An RF matching box needs its front end wall, which also carries the cooling fans. One is used per machine, 200 a year.

The box is 140 mm wide and 195 mm high outside. Measure x from the outside of its inner side wall and z from its underside.
- Bottom, inner side and top are one folded tray of 1.9 mm sheet, with an inside bend radius of 1.9 mm. It has 3.4 mm screw holes over the wall's edge at x = 15 and 125, in both bottom and top.
- A 1.9 mm cover closes the other side, with screw holes at z = 25 and 180.
- Two fans, 70 x 70 x 15 mm, blow on parts that stand between z = 38 and 160, centred on x = 70. The fans have M4 threads on a 61.5 mm square, and wire guards go outside.
- Wiring runs up the inner side; leave 45 mm there free of fans.
- The wall must join tray and cover electrically, as RF returns through them.

Tray and cover are screwed to this wall's edges, so it must be thick enough to tap. Plate of 6.35 mm leaves 1.7 mm on each side of an M3 thread. It is 5052-H32, like other sheet work, with a conductive coat so that RF crosses the joints. A laser cuts outline and openings; the six edge holes are drilled and tapped 8 mm deep.

The plate measures 136.2 x 191.2 mm and fills the box between its sheets.

The fans are centred at x = 88, z = 63 and 134. Together they cover heights from 28 to 169 mm, past both ends of the hot parts, and leave 51 mm free for wiring inside the side wall's sheet. Their openings are 66 mm wide, with 5 mm of plate between them. Eight 4.5 mm holes let the screws pass through guard and wall into the fan frames.

The part in CadQuery (millimetres):

```python
"""Match front.

x = 0 is the outside of the box's inner side wall, and the plate lies toward -x, so the brief's x = 15 is -15 here.
z = 0 is the box's underside, and y = 0 the middle of the plate's thickness.
"""

import cadquery as cq

BOTH = (-1, 1)
THIN = 1.9
MATCH_W = 140
MATCH_H = 195
MATCH_END_T = 6.35
FAN = 70
FAN_PITCH = 61.5
FAN_X = -88
FANS_Z = (63, 134)
CHASSIS_SCREWS_X, MATCH_COVER_SCREWS_Z = (-125, -15), (25, 180)
CLEARANCE = {3: 3.4, 4: 4.5, 5: 5.5, 6: 6.6, 8: 9, 10: 11}


def match_end():
    end = (
        cq.Workplane("XY", origin=(-MATCH_W / 2, 0, MATCH_H / 2))
        .box(MATCH_W - 2 * THIN, MATCH_END_T, MATCH_H - 2 * THIN)
        .edges("|Y")
        .fillet(2.5)
    )
    chassis_screws = [(x, 0) for x in CHASSIS_SCREWS_X]
    cover_screws = [(0, z) for z in MATCH_COVER_SCREWS_Z]
    bottom = cq.Workplane("XY", origin=(0, 0, THIN)).pushPoints(chassis_screws).circle(3 / 2).extrude(8)
    top = cq.Workplane("XY", origin=(0, 0, MATCH_H - THIN)).pushPoints(chassis_screws).circle(3 / 2).extrude(-8)
    side = cq.Workplane("YZ", origin=(THIN - MATCH_W, 0, 0)).pushPoints(cover_screws).circle(3 / 2).extrude(8)
    return end.cut(bottom).cut(top).cut(side)


def make_match_front():
    fans = [(FAN_X, z) for z in FANS_Z]
    fan_screws = [(x + a * FAN_PITCH / 2, z + b * FAN_PITCH / 2) for x, z in fans for a in BOTH for b in BOTH]
    openings = cq.Workplane("XZ").pushPoints(fans).circle((FAN - 4) / 2).extrude(MATCH_END_T, both=True)
    screws = cq.Workplane("XZ").pushPoints(fan_screws).circle(CLEARANCE[4] / 2).extrude(MATCH_END_T, both=True)
    return match_end().cut(openings).cut(screws)


result = make_match_front()
```
